This is the top of a folding quadcopter's body, 200,000 a year, which closes a lower shell along a seam 32.5 mm above the ground it stands on at the nose, sloping between y 0 and 14 to 16.5 mm at the tail (nose toward -y). It holds the tops of four arm hinges at (±18.8, -33.7) and (±21.2, 37): the arm eyes have bores of 5.3 mm at the top and end at heights 38.6 and 15.6, lower posts reach 34.5 and 11.5, and 1.7 mm tapping screws come up through them and through posts that reach 31 at (±19, -46.5), while a 10 N finger push on a 66 mm arm loads each hinge sideways and the rear stop blocks of the lower shell offer 1.9 mm holes at (±18.9, 44.7). It must also let the arms swing 110 degrees at the front and 112 at the rear, pass a battery 24 mm wide at the tail up to height 19.2, and keep captive a 9.8 mm button at (0, -0.7) with a 12.6 mm flange topping out at 43.8.

The shell joins four hinges, so I mould it in one piece of ABS, parted along the stepped seam. Side walls are 1.15 mm with 1 degree of draft. The top has sunk panels up to 1.4 mm deep, and the inside follows them, higher under the deck and lower under the deep recesses, to keep the wall more even.

Each hinge gets a boss with a shoulder 0.05 mm over the eye. From there a 5.2 mm journal runs 4.15 mm down to meet the lower post, with a 1.3 mm pilot for the screw. The eye is thus held at both ends when the finger pushes. Two tapered pins enter the rear stop blocks and tie them to this shell.

The button has a 10.9 mm opening in a thickened ring, 13 mm across, so its flange can't pass. The arm windows are cut up from the seam, and a thin curtain wall stands behind each folded front arm.

The model, in build123d:

```python
"""Upper shell."""

import functools
import math
from build123d import *

WALL, CAP_WALL = 1.0, 1.15
DRAFT = math.tan(math.radians(1))
PIN_DRAFT = math.tan(math.radians(0.6))
PLAY, SLIP = 0.15, 0.15  # between mouldings that slide on each other; round a dowel, on the diameter
SIDES = (1, -1)
LARGE_PILOT = 1.3
LARGE_BOSS = 3.8
FRONT_HINGE, FRONT_HEADING, FRONT_FOLD = (18.8, -33.7, 28.5), -30, 110
REAR_HINGE = (21.2, 37, 5.5)
ARM_H = 10.8
EYE_R = 5.9
NECK_HALF = 5.5
FLARE_X = 49.5
ROOT_STEP = 0.7
POST_D = 5.2
POST_H = 6
SLEEVE_D = 7.3
EYE_LIFT = 0.05  # over the eye; with the play under it the arm has 0.2
PLAN = [(0, -67.2, 24), (22.5, -52, 13), (25.4, -37, 40), (25.4, -15.5, 12), (18, -4, 2), (18, 50, 5), (0, 53.3, 60)]
PLAN_Z = 24.5  # height at which both shells have that outline
LUGS = [(16, 20.2, 0), (27.2, 24.6, 4), (27.2, 40.3, 4), (16, 49.4, 0)]
LUG_TOP = 19
CROWN = [(-65, 10, 32.9), (-61, 15, 37), (-57, 19.6, 39.7), (-52, 23.4, 41.9), (-46, 26.4, 43.6), (-38, 27.8, 45.1), (-28, 27.7, 46.1), (-18, 27.1, 46.6), (-10, 25, 46.7),
         (-3, 21.2, 46.7), (5, 19.4, 46.6), (16, 19.3, 46.3), (30, 19.2, 45.4), (40, 19.1, 44.2), (46, 18.9, 43), (50, 18.2, 41.6), (54, 16.5, 39)]  # y, half width, top
CROWN_DEPTH, CROWN_WALL = 11, 1.9
ARCH = ((-1, 0), (-1, 0.9), (-0.75, 1.15), (0.75, 1.15), (1, 0.9), (1, 0))  # control points of the crown's section
FLOOR = REAR_HINGE[2] - PLAY
NOSE_SEAM, TAIL_SEAM, SEAM_SLOPE = 32.5, 16.5, (0, 14)
FRONT_WINDOW_END = -4
STOP_PIN = (18.9, 44.7)
STOP_PIN_D = 2
DECK_STEP, RECESS_DEPTH, TAIL_DEPTHS = 0.7, 1.4, (0.45, 0.95)
DECK = [(0, -58.1, 22), (11.2, -54.5, 0), (11.7, -51.8, 0), (13.6, -49.4, 0), (18.9, -23.5, 0), (12.7, -1.7, 0), (12.5, 22.8, 0), (16.2, 28.2, 0), (24, 28.2, 0), (24, 60, 0)]
DECK_CORING = [(17, -21, 2), (11.3, -1.7, 2), (11.2, 12, 2)]
HOOD, HOOD_LEAN = [(0, -52, 14), (6.2, -50.4, 1), (15, -22.5, 0)], 1.6
HATCH, HATCH_LEAN = [(8.6, 14.5, 0), (6, 23.5, 0)], 5
TAIL_PANEL = [(5.8, 31.6, 0), (19, 55, 0)]
TAIL_WELL = [(5.4, 32.1, 0), (11.1, 42, 0), (7, 43.9, 0)]
CHANNEL = [(12.9, -1.9, 0), (19, -23.5, 0), (15.4, -41.5, 0), (21.2, -23, 0), (15.6, -5.3, 0)]
LAMP = [(21, -43.8, 0), (14.2, -49.7, 0), (12.3, -52.1, 0), (12, -54, 0), (19.4, -47.9, 0), (19.3, -51.6, 0), (19.9, -50.8, 0)]
SCOOP = [(13.7, 22.4, 0), (13.9, 11, 0), (15.7, 11.6, 0), (16.9, 24.6, 0), (16, 25.8, 0)]
SCOOP_RIB = [(14.7, 21.6, 0), (14.6, 14.5, 0), (15, 14.5, 0), (15.8, 23, 0)]
RECESS_PADS = ([(11.6, -0.5, 0), (17.8, -23.5, 0), (14, -42, 0), (13.3, -48.5, 0), (10.6, -51.5, 0), (10.4, -55.2, 0), (17.6, -53, 0), (20.2, -50, 0), (22, -42, 0), (17.6, -43, 0), (22.1, -23, 0), (16, -4, 0)],
               [(12.3, 23, 0), (12.8, 10.2, 0), (16.2, 10.6, 0), (16.4, 27.2, 0), (15, 27.2, 0)])
CURTAIN = [(13.1, -20.5, 0), (14.3, -20.5, 0), (17.2, -3.4, 0), (16, -3.4, 0)]  # wall behind the folded front arm
FIN_Y, FIN_W, FIN_TOP = (20.3, 29), 1.5, 46.6
NOSE_SCREWS = [(s * 19, -46.5) for s in SIDES]
BUTTON_Y = -0.7
BUTTON_HOLE = 10.9
BUTTON_TOP = 46.7
BUTTON_SEAT = 44.3
BUTTON_FLANGE = 12.6
PACK_W = 24
PACK_H = 13.8
PACK_Z = FLOOR + 0.05
HEADROOM = 0.2
HOUSING_TOP = PACK_Z + PACK_H + HEADROOM + WALL


def outline_edges(corners, z=0, inset=0):
    """Lines and arcs round corners (x, y, radius) at height z, moved inward by inset."""
    points = [Vector(x, y, z) for x, y, _ in corners]
    hand = math.copysign(1, sum(a.cross(b).Z for a, b in zip(points, points[1:] + points[:1])))
    turns = []
    for k, (point, corner) in enumerate(zip(points, corners)):
        come, go = (point - points[k - 1]).normalized(), (points[(k + 1) % len(points)] - point).normalized()
        a, b = (Vector(-v.Y, v.X) * hand for v in (come, go))
        turn = math.atan2(come.cross(go).Z, come.dot(go)) * hand
        point = point + (a + b) * (inset / (1 + a.dot(b)))
        radius = corner[2] - math.copysign(1, turn) * inset if corner[2] else 0
        run = radius * math.tan(abs(turn) / 2)
        turns.append((point - come * run, point + (go - come).normalized() * radius * (1 / math.cos(turn / 2) - 1), point + go * run))
    edges = []
    for (start, middle, end), following in zip(turns, turns[1:] + turns[:1]):
        if (end - start).length > 1e-6:
            edges.append(Edge.make_three_point_arc(start, middle, end))
        if (following[0] - end).length > 1e-6:
            edges.append(Edge.make_line(end, following[0]))
    return edges


def outline(corners, z=0, inset=0):
    return Wire(outline_edges(corners, z, inset))


def drafted(corners, *levels, on=Plane.XY):
    """A solid through the outline at each level (height, inset)."""
    return Solid.make_loft([on * outline(corners, z, inset) for z, inset in levels], ruled=True)


def tapered(corners, root, tip, inset=0, slope=DRAFT, on=Plane.XY):
    """The outline, narrowing by the draft from height root to height tip."""
    return drafted(corners, (root, inset), (tip, inset + abs(tip - root) * slope), on=on)


def prism(corners, z0, z1, inset=0, on=Plane.XY):
    return Solid.extrude(Face(on * outline(corners, z0, inset)), on.z_dir * (z1 - z0))


def peg(x, y, root, tip, d, slope=PIN_DRAFT, on=Plane.XY):
    """A boss or core pin, d across at its root."""
    seat = Plane(on.from_local_coords((x, y, root)), z_dir=on.z_dir * (tip - root))
    length = abs(tip - root)
    return Solid.make_cone(d / 2, d / 2 - length * slope, length, seat) if slope else Solid.make_cylinder(d / 2, length, seat)


def rod(x, y, z0, z1, d, on=Plane.XY):
    return peg(x, y, z0, z1, d, 0, on)


def seat(x, y, mouth, floor, d, slope=0, on=Plane.XY):
    """A hole with a lead-in at its mouth, d across at half its depth."""
    return peg(x, y, mouth, floor, d + slope * abs(floor - mouth), slope, on) + peg(x, y, mouth, mouth + math.copysign(0.3, floor - mouth), d + 0.4, 1, on)


def dowel(x, y, root, tip, d, slope=0, on=Plane.XY):
    """A pin with a lead-in at its tip."""
    shoulder = tip - math.copysign(0.3, tip - root)
    return peg(x, y, root, shoulder, d, slope, on) + peg(x, y, shoulder, tip, d - 2 * slope * abs(shoulder - root), 0.7, on)


def oblong(x0, x1, y0, y1, radius=0):
    return [(x0, y0, radius), (x1, y0, radius), (x1, y1, radius), (x0, y1, radius)]


def flipped(corners, side):
    return [(side * x, y, r) for x, y, r in corners]


def both_sides(half):
    return half + [(-x, y, r) for x, y, r in reversed(half) if x]


def along(origin, heading, x, y=0):
    """The point x ahead of origin and y to its left."""
    a = math.radians(heading)
    return origin[0] + x * math.cos(a) - y * math.sin(a), origin[1] + x * math.sin(a) + y * math.cos(a)


@functools.cache
def crown(wall=0):
    """All that lies under the body's arched top, or under the inside of a wall."""
    sections = []
    for k, (y, half, top) in enumerate(CROWN):
        a, b = CROWN[max(k - 1, 0)], CROWN[min(k + 1, len(CROWN) - 1)]
        spring = top - CROWN_DEPTH
        half -= 0.65 * wall * math.hypot(1, (b[1] - a[1]) / (b[0] - a[0]))
        rise = CROWN_DEPTH - wall * math.hypot(1, (b[2] - a[2]) / (b[0] - a[0]))
        arch = Edge.make_bezier(*[(u * half, y, spring + v * rise) for u, v in ARCH])
        sections.append(Wire([arch, *Wire.make_polygon([(half, y, spring), (half, y, 0), (-half, y, 0), (-half, y, spring)], close=False).edges()]))
    return Solid.make_loft(sections)


def upper_skin(share=0):
    """The top of the body, inset by that share of its wall."""
    foot = TAIL_SEAM - 2
    return crown(share * CROWN_WALL) & tapered(both_sides(PLAN), foot - share, 50, share * CAP_WALL + (foot - share - PLAN_Z) * DRAFT)


def crown_height(x, y):
    """Near enough to lay an edge on the crown."""
    a, b = next(((a, b) for a, b in zip(CROWN, CROWN[1:]) if y <= b[0]), CROWN[-2:])
    half, top = (u + (v - u) * min((y - a[0]) / (b[0] - a[0]), 1) for u, v in zip(a[1:], b[1:]))
    return top - CROWN_DEPTH * (1 - (1 - min(abs(x) / half, 0.93) ** 2.8) ** (1 / 2.8))


def ramped(corners, *steps):
    """An upright body whose wall slopes where it passes the crown, through steps of (height over the crown, inset)."""
    def ring(inset, rise=None, z=0):
        pairs = zip(outline_edges(corners, z, inset), outline_edges(corners))
        return Wire([Edge.make_spline([edge @ t + (0, 0, 0 if rise is None else rise + crown_height((datum @ t).X, (datum @ t).Y)) for t in (0, 0.5, 1)], parameters=[0, 0.5, 1]) for edge, datum in pairs])

    return Solid.make_loft([ring(steps[0][1], z=25), *[ring(inset, rise) for rise, inset in steps], ring(steps[-1][1], z=52)], ruled=True)


def lowered(depth, wall=0, lean=0, about=0):
    """The crown, let down by depth; with a lean it sinks further toward the nose from y = about."""
    return crown(wall).moved(Location((0, 0, -depth))).rotate(Axis((0, about, BUTTON_TOP), (1, 0, 0)), lean)


def recess(corners, depth, lean=0, about=0):
    """A sunk panel with sloping sides, whose floor follows the crown."""
    return ramped(corners, (-depth - 1, 0.2), (0.8, -1.1)) - lowered(depth, 0, lean, about)


def upper_room():
    """The inside keeps the wall even: higher under the deck, lower under the deep recesses."""
    room = upper_skin(1) + (prism(both_sides(DECK_CORING), NOSE_SEAM, 50) & lowered(-DECK_STEP, CROWN_WALL))
    for side in SIDES:
        for pad in RECESS_PADS:
            room -= prism(flipped(pad, side), NOSE_SEAM + 1, 50) - lowered(RECESS_DEPTH - DECK_STEP - 0.15, CROWN_WALL)
    return room


def under_seam():
    return prism([(-90, -20, 0), (90, -20, 0), (90, TAIL_SEAM, 0), (SEAM_SLOPE[1], TAIL_SEAM, 0), (SEAM_SLOPE[0], NOSE_SEAM, 0), (-90, NOSE_SEAM, 0)], -60, 60, on=Plane.YZ)


def arm_window(hinge, heading, fold, end, side):
    """Outline of what an arm sweeps through the wall between its two stops, which are on the lower shell; this shell's windows are cut wider, to stay clear of the arm."""
    back = -math.copysign(1, fold)
    near, far = along(hinge, heading, 0, back * EYE_R), along(hinge, heading, FLARE_X / 2, back * (EYE_R + NECK_HALF) / 2)
    return flipped([(*near, 0), (*far, 0), (far[0], end, 0), (15, end, 0), (15, near[1], 0)], side)


def upper_openings():
    """Arm windows and the battery's mouth in the upper shell."""
    top = FRONT_HINGE[2] + ARM_H + 0.2
    windows = [tapered(arm_window(FRONT_HINGE, FRONT_HEADING, FRONT_FOLD, FRONT_WINDOW_END, s), NOSE_SEAM - 1, top, -0.35) for s in SIDES]
    return windows + [prism(oblong(-PACK_W / 2 - 0.3, PACK_W / 2 + 0.3, 48, 60), TAIL_SEAM - 1, HOUSING_TOP - WALL)]


def upper_lugs(share=0):
    """The ears over the rear hinges."""
    inset, top = share * WALL, LUG_TOP - share * 1.1
    return drafted(both_sides(LUGS), (TAIL_SEAM - 1, inset), (top - 1.1 + share * 0.6, inset + 0.05), (top, inset + 1.2 - share * 0.6))


with BuildPart() as shell:
    add(upper_skin())
    add(upper_lugs())
    # the shoulders lie a step below the deck
    add(prism(oblong(-30, 30, -70, 40), NOSE_SEAM + 0.5, 50) - lowered(DECK_STEP) - ramped(both_sides(DECK), (-DECK_STEP - 0.9, -1), (0.7, 0.35)), mode=Mode.SUBTRACT)
    add(recess(both_sides(HOOD), 0, HOOD_LEAN, HOOD[-1][1] - 0.5), mode=Mode.SUBTRACT)
    add(recess(both_sides(HATCH), 0, HATCH_LEAN, HATCH[-1][1] + 0.2), mode=Mode.SUBTRACT)
    for corners, depth in zip((TAIL_PANEL, TAIL_WELL), TAIL_DEPTHS):
        add(recess(both_sides(corners), depth), mode=Mode.SUBTRACT)
    for side in SIDES:
        add(prism(flipped(CHANNEL, side), NOSE_SEAM, 50) - lowered(RECESS_DEPTH), mode=Mode.SUBTRACT)
        add(ramped(flipped(LAMP, side), (-RECESS_DEPTH - 0.6, 0), (0.6, -0.9)) - lowered(RECESS_DEPTH - 0.1), mode=Mode.SUBTRACT)
        add(prism(flipped(SCOOP, side), NOSE_SEAM, 50) - prism(flipped(SCOOP_RIB, side), 0, 60) - lowered(RECESS_DEPTH), mode=Mode.SUBTRACT)
    add(tapered(oblong(-FIN_W / 2, FIN_W / 2, *FIN_Y), FIN_TOP - 1.8, FIN_TOP, slope=0.25))
    add([upper_room(), upper_lugs(1)], mode=Mode.SUBTRACT)
    add([under_seam(), *upper_openings()], mode=Mode.SUBTRACT)
    for side in SIDES:
        curtain = tapered(flipped(CURTAIN, side), 46, FRONT_HINGE[2], slope=0.009)
        add([curtain & lowered(RECESS_DEPTH + 0.3), curtain & prism(both_sides(DECK_CORING), NOSE_SEAM, 50, -0.2) & lowered(DECK_STEP + 0.2)])
    # each hinge boss is the top of its arm's journal, with a shoulder over the eye
    for (x, y, z), roof in ((FRONT_HINGE, 43), (REAR_HINGE, LUG_TOP - 0.5)):
        shoulder = z + ARM_H - ROOT_STEP + EYE_LIFT
        for side in SIDES:
            collar = peg(side * x, y, roof, shoulder, SLEEVE_D)
            add(collar & lowered(RECESS_DEPTH + 0.3) if roof > NOSE_SEAM else collar)
            add(dowel(side * x, y, shoulder, z + POST_H, POST_D, PIN_DRAFT))
            add(seat(side * x, y, z + POST_H, z + POST_H + 5, LARGE_PILOT, PIN_DRAFT), mode=Mode.SUBTRACT)
    for side in SIDES:
        add(dowel(side * STOP_PIN[0], STOP_PIN[1], LUG_TOP - 0.8, TAIL_SEAM - 3, STOP_PIN_D - SLIP, PIN_DRAFT))
    for x, y in NOSE_SCREWS:
        add(peg(x, y, 42, NOSE_SEAM - 1.5, LARGE_BOSS + 0.2) & lowered(RECESS_DEPTH + 0.3))
        add(seat(x, y, NOSE_SEAM - 1.5, NOSE_SEAM + 3.5, LARGE_PILOT, PIN_DRAFT), mode=Mode.SUBTRACT)
    add(rod(0, BUTTON_Y, BUTTON_SEAT, BUTTON_TOP - 0.8, BUTTON_FLANGE + 0.4))
    add(seat(0, BUTTON_Y, BUTTON_SEAT, 50, BUTTON_HOLE), mode=Mode.SUBTRACT)

result = shell.part
```
